Top and sides of a mains bench unit are closed by this part, which also carries the lifting handle and a holder for a hot tool. It goes over a base 189.6 mm wide that reaches from y -116 to 125 and from z 10 to 135 (mm from the case's centre, y backwards, z up from the bench), with M4 threads in each side at y/z -108.5/102, 117.5/102, -76/19 and 85/19. The handle stands on M4 screws at x 0, y -71 and 83, and lifts 50 N; the holder reaches 68 mm out from the right wall, may be leant on with 50 N on its cradle and 30 N on its tray, and has two M3 screws at y/z -71/91.7 and -51/85.2, into a tapped plate of 40 x 50 x 3 joined to the wall's inside. A 4 mm earth stud sits in the left wall at -10/100, all surfaces are touched by hand, and 3,000 are made yearly.

A single sheet with two bends does the job: 1 mm DC01 steel, turret punched, folded to an inverted U and powder coated after the holder's plate is welded in. The earth stud's spot stays bare.

It is 192 mm wide outside and 190 inside, so the base slides in with 0.2 mm a side for the paint. The top's underside lies at z 136, 1 mm above the base's walls, so the two never fight over the height. The screw holes are 4.5 mm for M4 and 3.4 mm for M3, which takes up the scatter of two folded pieces.

The sheet is 255 mm deep. At the top it stands 11.5 mm out over the front panel, and its side edges slant back to the panel at the bottom. At the back it stands 2.5 mm past the base.

CAD program (OpenSCAD, mm):

```openscad
/* Cover. */

$fn = 96;
eps = 0.01;

CASE_W = 192;
CASE_H = 127;
COVER_D = 255;
VISOR = 11.5;
SHEET = 1;
FOOT_H = 10;
TOP = FOOT_H + CASE_H;
SIDE = CASE_W / 2;
FRONT = VISOR - COVER_D / 2;
BACK = COVER_D / 2 - 2.5;
CASE_SCREWS = [[FRONT + 7.5, 102], [BACK - 7.5, 102], [FRONT + 40, 19], [BACK - 40, 19]];  // y, z
CLEAR_3 = 3.4;
CLEAR_4 = 4.5;
BAR_SPAN = 154;
BAR_Y = 6;
BAR_FEET = [[0, BAR_Y - BAR_SPAN / 2], [0, BAR_Y + BAR_SPAN / 2]];
COVER_EARTH_AT = [-10, 100];
STUD_D = 4;
HOLDER_AT = [SIDE, -62, 134];
HOLDER_TILT = 18;
CRADLE_W = 30;
CRADLE_SCREWS = [for (s = [-1, 1]) [CRADLE_W / 2 + s * 10.5, -43]];

nose = -COVER_D / 2;

// The section of a block standing on the x axis, with its top corners rounded.
module block(width, height, radius) {
    hull() {
        translate([-width / 2, 0])
            square([width, height - radius]);
        for (s = [-1, 1])
            translate([s * (width / 2 - radius), height - radius])
                circle(r = radius);
    }
}

module cover() {
    translate([0, 0, FOOT_H])
        rotate([90, 0, 0])
            linear_extrude(height = COVER_D, center = true)
                difference() {
                    block(CASE_W, CASE_H, 2 * SHEET);
                    translate([0, -eps])
                        block(CASE_W - 2 * SHEET, CASE_H - SHEET + eps, SHEET);
                }
}

module visor() {
    rotate([90, 0, 90])
        linear_extrude(height = CASE_W + 2 * eps, center = true)
            polygon([
                [nose - eps, FOOT_H - eps],
                [FRONT, FOOT_H - eps],
                [FRONT, FOOT_H],
                [nose, TOP - 2 * SHEET],
                [nose - eps, TOP - 2 * SHEET]
            ]);
}

module case_holes() {
    for (at = CASE_SCREWS)
        translate([0, at[0], at[1]])
            rotate([0, 90, 0])
                cylinder(h = CASE_W + 2 * eps, d = CLEAR_4, center = true);
}

module bar_holes() {
    for (at = BAR_FEET)
        translate([at[0], at[1], TOP - SHEET - eps])
            cylinder(h = SHEET + 2 * eps, d = CLEAR_4);
}

module cradle_holes() {
    translate(HOLDER_AT)
        rotate([-HOLDER_TILT, 0, 0])
            for (at = CRADLE_SCREWS)
                translate([-SHEET - eps, at[0], at[1]])
                    rotate([0, 90, 0])
                        cylinder(h = SHEET + 2 * eps, d = CLEAR_3);
}

module earth_hole() {
    translate([-SIDE - eps, COVER_EARTH_AT[0], COVER_EARTH_AT[1]])
        rotate([0, 90, 0])
            cylinder(h = SHEET + 2 * eps, d = STUD_D);
}

difference() {
    cover();
    visor();
    case_holes();
    bar_holes();
    cradle_holes();
    earth_hole();
}
```
